Two of these fasten a spring leaf to a sliding bracket for good.

- Leaf: 0.6 mm thick, with a 4.1 mm hole.
- Bracket: 1.2 mm steel, with a 4.1 mm hole that is countersunk at 90 degrees to 5.5 mm on its underside.
- A rail slides 0.3 mm below that underside, so nothing may stand proud there.
- The leaf pries upward; allow 150 N of pull on one fastener.
- Hands touch the outer side.
- 200,000 a year, in dry indoor air.

A screw would need a thread in 1.2 mm sheet and could work loose. I cold head a solid stud from C10C steel, which is soft enough to be upset in place, and zinc plate it.

The 4 mm shank passes through 1.8 mm of leaf and bracket. Its tail is then pressed out to 5.5 mm and fills the countersink flush, so the rail passes under it. The 150 N puts 150 / 12.6 = 12 MPa in the shank. The head is 8.5 mm across, which leaves a ring 2.2 mm wide bearing on the thin leaf round its hole. It is 1.6 mm high, with its rim rounded to 0.8 mm for the hands.

The part in CadQuery (millimetres):

```python
"""Stud. Its tail is upset flush into a countersink, as the outer rail slides under it."""

import cadquery as cq

BRACKET_T = 1.2
STUD_D = 8.5
STUD_H = 1.6
SHANK = 4
SINK_D = 5.5
TONGUE_T = 0.6

blank = False

grip, sink = TONGUE_T + BRACKET_T, (SINK_D - SHANK) / 2
tail = [(0, -grip - 0.3), (SHANK / 2, -grip - 0.3)] if blank else [(0, -grip), (SINK_D / 2, -grip), (SHANK / 2, sink - grip)]

result = (
    cq.Workplane("XZ")
    .polyline([*tail, (SHANK / 2, 0), (STUD_D / 2, 0), (STUD_D / 2, STUD_H), (0, STUD_H)])
    .close()
    .revolve(360, (0, 0, 0), (0, 1, 0))
    .faces(">Z")
    .edges()
    .fillet(0.8)
)
```
